Job: take the torque from a servo's last pinion to the horn, and turn the angle sensor. Heights are from the lower bearing's top face.

- Lower bearing: bore 6.0, 2.5 wide, inner ring 7.1 across. Upper: bore 6.35, from 10.9 to 14.08, inner ring 8.2. Neither may be pressed through its balls.
- Pinion, 11.4 away: 10 teeth, module 0.6, 25°, shift +0.3, from 3.9 to 8.6. Ratio 2.8.
- On the pinion's axis, wheels of radius 7.82 (up to 2.0) and 7.52 (8.6 to 10.6).
- Case: hole 6.3 from 14.3 to 16.4; room for radius 9.0.
- Horn: 25-tooth spline, 5.9 over 5.5, from 17.1 to 20.3; M3 screw.
- Sensor key, from below: 4.4 x 3.0, round-ended, 2.6 tall.
- Stop pin: 2.02 x 8, at radius 5.9, reaching down to 0.3; fixed lugs end at 3.6.

Stall: 1.67 N m, with 167 N sideways at mid-spline. Travel ±90°. Yearly: 200,000.

Wheel, shaft and spline are one piece, so no joint has to pass 1.67 N m. Brass C360 turns and hobs well. The teeth carry 1.67 / 0.0084 = 199 N on a 4.4 face, close to what brass allows, and their flanks will bed in at stall.

The wheel has 28 teeth with shift -0.3, and lies between 3.9 and 8.3. Hubs of 6.7 below and 7.3 above clear the neighbouring wheels by about 0.23 and stop at the bearings' inner rings, with 0.15 of end play. The journals are 0.01 under the bores, so they slip in. Both are turned in one holding with the rim, which keeps them concentric.

Under the spline the flutes end in a 5.3 neck. Round the M3 hole it sees 1,670 / 26 = 64 MPa in torsion. The neck is 0.5 wide, too short for a hob to run out in: one of 16 across runs on by √(16 x 0.2) = 1.8 and marks the 5.9 shaft down to 15.3. That does no harm, as the upper journal starts below 14.08. The hob may not be larger: at 17.1 its axis is 10.75 from the shaft's, and √(1.93² + 8.8²) = 9.0 from the top edge of the wheel's 8.82 rim, which leaves 1.0; one of 20 would cut into the teeth by 0.4. The thread is 5 deep.

The stop pin's hole is reamed to 2.0 through the full wheel, opposite the pinion at mid-travel, under a tooth that never meshes. The key's pocket is milled into the lower journal.

The part in CadQuery (millimetres):

```python
"""Output gear. Last wheel, shaft and spline in one. Origin: the wheel's underside, 3.9 above the lower bearing's top face.

Heights (_Z) count from the case's base; the lower bearing's top face lies at 23.1.
"""

from math import acos, cos, pi, radians, sin, tan
import cadquery as cq

LEAD_IN = 0.3


class Teeth:
    def __init__(self, module, count, shift, pressure_angle=20, backlash=0):
        self.module = module
        self.count = count
        self.shift = shift
        self.pressure_angle = pressure_angle
        self.backlash = backlash

    @property
    def pitch_r(self):
        return self.module * self.count / 2

    @property
    def tip_r(self):
        return self.pitch_r + self.module * (1 + self.shift)

    @property
    def root_r(self):
        return self.pitch_r - self.module * (1.25 - self.shift)


def stage(module, pinion, wheel, shift, backlash, angle=20):
    """A pinion and its wheel; their shifts cancel, so the centre distance stays the standard one."""
    return Teeth(module, pinion, shift, angle), Teeth(module, wheel, -shift, angle, backlash)


SLOW_BACKLASH = 0.04
PINION_C, OUTPUT_WHEEL = stage(0.6, 10, 28, 0.3, SLOW_BACKLASH, 25)
DECK_Z, DECK_T = 23.1, 1.0  # height of the lower bearing's top face; thickness of the case's deck
GEAR_GAP, GEAR_PLAY = 0.3, 0.15  # between wheels that overlap; end play
THRUST = 0.1  # by which thrust faces stand out, and the shaft ends short of the lower bearing's underside
EDGE = 0.1  # chamfer of small turned edges
WHEEL_A_T, WHEEL_B_T, OUTPUT_WHEEL_T, WHEEL_C_T = 0.8, 1.3, 4.4, 2.0
WHEEL_A_Z = DECK_Z + DECK_T + 2 * THRUST
WHEEL_B_Z = WHEEL_A_Z + WHEEL_A_T + GEAR_GAP
OUTPUT_Z = WHEEL_B_Z + WHEEL_B_T + GEAR_GAP
HAT_TOP_Z = OUTPUT_Z + OUTPUT_WHEEL_T
WHEEL_C_Z = HAT_TOP_Z + GEAR_GAP
TRAIN_TOP_Z = WHEEL_C_Z + WHEEL_C_T + GEAR_GAP  # the upper bearing's underside


class Bearing:
    def __init__(self, bore, d, width, inner_ring_d, outer_ring_bore):
        self.bore = bore
        self.d = d
        self.width = width
        self.inner_ring_d = inner_ring_d
        self.outer_ring_bore = outer_ring_bore


LOWER_BEARING, UPPER_BEARING = Bearing(6.0, 10.0, 2.5, 7.1, 8.9), Bearing(6.35, 12.7, 3.175, 8.2, 10.9)  # MR106 and R188, open
LOWER_BEARING_Z, UPPER_BEARING_Z = DECK_Z - LOWER_BEARING.width, TRAIN_TOP_Z
JOURNAL_PLAY = 0.01
SPLINE_TEETH, SPLINE_D, SPLINE_ROOT_D = 25, 5.9, 5.5  # 25T servo spline, with straight flanks
SPLINE_TIP_LAND, SPLINE_ROOT_LAND = 0.1, 0.2
SPLINE_L, SPLINE_TOP_Z, SPLINE_CHAMFER = 3.2, 43.4, 0.4
NECK_D, NECK_W = 5.3, 0.5  # into which its flutes run out
HORN_THREAD, HORN_THREAD_PITCH = 3.0, 0.5  # M3, for the horn's screw
HORN_THREAD_L, HORN_DRILL_L = 5.0, 6.8
LOWER_HUB_D, UPPER_HUB_D, JOURNAL_CONE = 6.7, 7.3, 0.4  # the hubs end at the inner rings
SHAFT_END_Z = LOWER_BEARING_Z + THRUST
STOP_PIN_HOLE = 2.0
STOP_PIN_R = 5.9  # under a tooth that never meshes
KEY_L = 4.4
KEY_W = 3.0
KEY_H = 2.6


def levels(origin_z):
    """Workplanes by their height in the case, for a piece whose origin lies at origin_z."""
    return lambda z: cq.Workplane("XY", origin=(0, 0, z - origin_z))


def toothed(teeth):
    """Involute teeth, the first on +X."""
    alpha, tip_r = radians(teeth.pressure_angle), teeth.tip_r
    base_r = teeth.pitch_r * cos(alpha)
    start_r = max(base_r, teeth.root_r)
    thickness = teeth.module * (pi / 2 + 2 * teeth.shift * tan(alpha)) - teeth.backlash

    def half_angle(r):
        roll = acos(min(base_r / r, 1))
        return thickness / (2 * teeth.pitch_r) + tan(alpha) - alpha - tan(roll) + roll

    def point(r, angle):
        return r * cos(angle), r * sin(angle)

    middle_r, pitch = (start_r + tip_r) / 2, 2 * pi / teeth.count
    foot, flank, tip = (half_angle(r) for r in (start_r, middle_r, tip_r))
    plan = cq.Workplane("XY").moveTo(*point(teeth.root_r, -foot))
    for middle in (k * pitch for k in range(teeth.count)):
        if start_r > teeth.root_r:
            plan = plan.lineTo(*point(start_r, middle - foot))
        plan = (
            plan.threePointArc(point(middle_r, middle - flank), point(tip_r, middle - tip))
            .threePointArc(point(tip_r, middle), point(tip_r, middle + tip))
            .threePointArc(point(middle_r, middle + flank), point(start_r, middle + foot))
        )
        if start_r > teeth.root_r:
            plan = plan.lineTo(*point(teeth.root_r, middle + foot))
        plan = plan.threePointArc(point(teeth.root_r, middle + pitch / 2), point(teeth.root_r, middle + pitch - foot))
    return plan.close()


def turned(points):
    """A section through (radius, z) points, revolved about Z."""
    return cq.Workplane("XZ").polyline(points).close().revolve(360, (0, 0, 0), (0, 1, 0))


def spline_section():
    """V teeth with narrow lands, a flute on +X."""
    pitch = 2 * pi / SPLINE_TEETH
    root, tip = SPLINE_ROOT_LAND / SPLINE_ROOT_D, pitch / 2 - SPLINE_TIP_LAND / SPLINE_D
    corners = [(d / 2, k * pitch + angle) for k in range(SPLINE_TEETH)
               for d, angle in ((SPLINE_D, -tip), (SPLINE_ROOT_D, -root), (SPLINE_ROOT_D, root), (SPLINE_D, tip))]
    return [(r * cos(angle), r * sin(angle)) for r, angle in corners]


def shaft_profile():
    """(diameter, height in the case) from the spline's end down to the wheel."""
    journal_d, journal_top_z = UPPER_BEARING.bore - JOURNAL_PLAY, UPPER_BEARING_Z + UPPER_BEARING.width
    neck_z, shoulder_z = SPLINE_TOP_Z - SPLINE_L, UPPER_BEARING_Z - GEAR_PLAY
    return [(SPLINE_D - 2 * SPLINE_CHAMFER, SPLINE_TOP_Z), (SPLINE_D, SPLINE_TOP_Z - SPLINE_CHAMFER), (SPLINE_D, neck_z),
            (NECK_D, neck_z), (NECK_D, neck_z - NECK_W), (SPLINE_D, neck_z - NECK_W - (SPLINE_D - NECK_D) / 2),
            (SPLINE_D, journal_top_z), (journal_d, journal_top_z - JOURNAL_CONE), (journal_d, shoulder_z),
            (UPPER_HUB_D, shoulder_z), (UPPER_HUB_D, HAT_TOP_Z)]


def foot_profile():
    """(diameter, height in the case) from the wheel down to the lower journal's end."""
    journal_d = LOWER_BEARING.bore - JOURNAL_PLAY
    return [(LOWER_HUB_D, OUTPUT_Z), (LOWER_HUB_D, DECK_Z), (journal_d, DECK_Z), (journal_d, SHAFT_END_Z + LEAD_IN), (journal_d - 2 * LEAD_IN, SHAFT_END_Z)]


at = levels(OUTPUT_Z)
top = SPLINE_TOP_Z - OUTPUT_Z
gear = turned([(0, top), *[(d / 2, z - OUTPUT_Z) for d, z in shaft_profile() + foot_profile()], (0, SHAFT_END_Z - OUTPUT_Z)])
gear = gear.union(toothed(OUTPUT_WHEEL).extrude(OUTPUT_WHEEL_T))

# the spline's flutes
flutes = at(SPLINE_TOP_Z).circle(SPLINE_D).polyline(spline_section()).close().extrude(-SPLINE_L - NECK_W / 2)
gear = gear.cut(flutes)

# tapped hole for the horn's screw
gear = gear.copyWorkplane(at(SPLINE_TOP_Z)).cskHole(HORN_THREAD, HORN_THREAD + 2 * EDGE, 90, depth=HORN_THREAD_L)
drill_r = (HORN_THREAD - HORN_THREAD_PITCH) / 2
gear = gear.cut(turned([(0, top), (0, top - HORN_DRILL_L - drill_r / tan(radians(59))), (drill_r, top - HORN_DRILL_L), (drill_r, top)]))

# from below: the key's pocket and the stop pin's hole
gear = gear.cut(at(SHAFT_END_Z).slot2D(KEY_L, KEY_W).extrude(KEY_H))
gear = (
    gear.copyWorkplane(cq.Workplane("YX", origin=(STOP_PIN_R, 0, 0)))
    .cskHole(STOP_PIN_HOLE, STOP_PIN_HOLE + 2 * EDGE, 90, depth=OUTPUT_WHEEL_T)
)

result = gear
```
